Please design the culture vessel of a benchtop stirred bioreactor. It holds 0.75 to 1.8 L with 75 mm free for foam, and shows 750 to 2,000 ml in steps of 250.

Heights are from the top of its plastic seat. The seat has a 146.6 mm bore, chamfered 2 mm at the top, and lies in a 164.5 mm recess in steel, which is open over 108° at the front. The vessel is lowered in from above and hangs there. A 4 mm O-ring, about 144 mm across, seals on its rim at +14.2 mm. The lid's 126 mm spigot reaches down to +2 mm. Pipes and probes reach 58 mm from the axis and down to −220.5 mm, and fill 370 mm² of the cross-section.

An infrared beam reads the culture through the side. Pressure inside can reach 0.5 bar. Steam at 121 °C, detergent and ethanol must not harm it. We build 200 a year.

Borosilicate 3.3 is clear to the beam and bears steam. At 200 a year it is blown on a glass lathe, annealed, and ground at neck and flange.

- **Bore, 130 mm:** it clears the spigot by 2 mm and the pipes by 7 mm. At 1.8 L the surface lies 90 mm under the spigot.
- **Wall, 4 mm:** 0.05 × 130 / 8 = 0.81 MPa.
- **Dished bottom:** its crown sees 0.05 × 136 / 8 = 0.85 MPa. A flat 4 mm floor would see 0.75 × 0.05 × (65/4)² = 9.9 MPa, above the usual 7 MPa.
- **Flange, 162 × 14.2 mm:** the steel leaves its front unsupported, so the wall thickens to 8 mm below it and tapers back over 21 mm. I estimate 6.7 MPa where the steel ends. That is close to the limit and must be tested.
- **Neck, 146 mm:** ground, so that the seat's bore centres it.
- **Marks:** 250,000 / (13,273 − 370) gives a spacing of 19.4 mm.

CAD program (CadQuery, mm):

```python
"""Vessel. Heights are from the bench; the top of the plastic seat is at z = 280."""

from math import atan2, cos, degrees, radians, sin
import cadquery as cq

FOOT_H = 2
BASE_T = 6
POST_L = 264
RING_T = 10
SEAT_L = 5
LINER_T = 3
POST_Z = FOOT_H + BASE_T
RING_Z = POST_Z + POST_L
BORE, GLASS_WALL, GLASS_Z, CROWN_R, KNUCKLE_R = 130, 4, 40, 138, 16
FLANGE_D, FLANGE_Z, RIM_Z = 162, RING_Z + RING_T - SEAT_L + LINER_T, 294.2  # the flange dips into the support ring's recess, clear of the steel
GLASS_NECK_D, GLASS_NECK_L, GLASS_TAPER_L = 146, 5, 21  # the wall doubles under the flange, where the ends of the steel, open at the front, stress it most
MARK_Z, MARK_PITCH, MARKS, MARK_ANGLE, MARK_W, MARK_DEPTH = 110, 19.4, 6, 250, 1.2, 0.15  # 750 to 2000 ml, with the inserts in place
GLASS_R = BORE / 2 + GLASS_WALL


def dish(inset):
    """The dished bottom, inset from the outside: pole, then middle and end of the crown and of the knuckle."""
    crown, knuckle, r = CROWN_R - inset, KNUCKLE_R - inset, GLASS_R - KNUCKLE_R
    drop = ((CROWN_R - KNUCKLE_R) ** 2 - r ** 2) ** 0.5
    pole = (0, GLASS_Z + CROWN_R)
    centre = (r, pole[1] - drop)
    angle = degrees(atan2(r, drop))
    arcs = [(pole, crown, 0), (pole, crown, angle / 2), (pole, crown, angle), (centre, knuckle, 45 + angle / 2), (centre, knuckle, 90)]
    return [(c[0] + size * sin(radians(a)), c[1] - size * cos(radians(a))) for c, size, a in arcs]


FLANGE = [(GLASS_R, FLANGE_Z - GLASS_NECK_L - GLASS_TAPER_L, 20), (GLASS_NECK_D / 2, FLANGE_Z - GLASS_NECK_L, 10), (GLASS_NECK_D / 2, FLANGE_Z, 3),
          (FLANGE_D / 2, FLANGE_Z, 1), (FLANGE_D / 2, RIM_Z, 1.5), (BORE / 2, RIM_Z, 1.5)]  # radius, height, corner
MARK_HEIGHTS = [MARK_Z + k * MARK_PITCH for k in range(MARKS)]

outer, inner = dish(0), dish(GLASS_WALL)
section = cq.Sketch()
for points in (outer, inner):
    section = section.arc(*points[:3]).arc(*points[2:])
wall = [outer[-1], *[p[:2] for p in FLANGE], inner[-1]]
for start, end in zip(wall, wall[1:]):
    section = section.segment(start, end)
section = section.segment(outer[0], inner[0]).assemble()
for r, z, corner in FLANGE:
    section = section.vertices(cq.selectors.NearestToPointSelector((r, z, 0))).fillet(corner).reset()

vessel = cq.Workplane("XZ").placeSketch(section).revolve(360, (0, 0, 0), (0, 1, 0))

marks = (
    cq.Workplane("XY")
    .pushPoints([(GLASS_R, 0, z) for z in MARK_HEIGHTS])
    .box(2 * MARK_DEPTH, 20, MARK_W)
    .rotate((0, 0, 0), (0, 0, 1), MARK_ANGLE)
)

result = vessel.cut(marks)
```
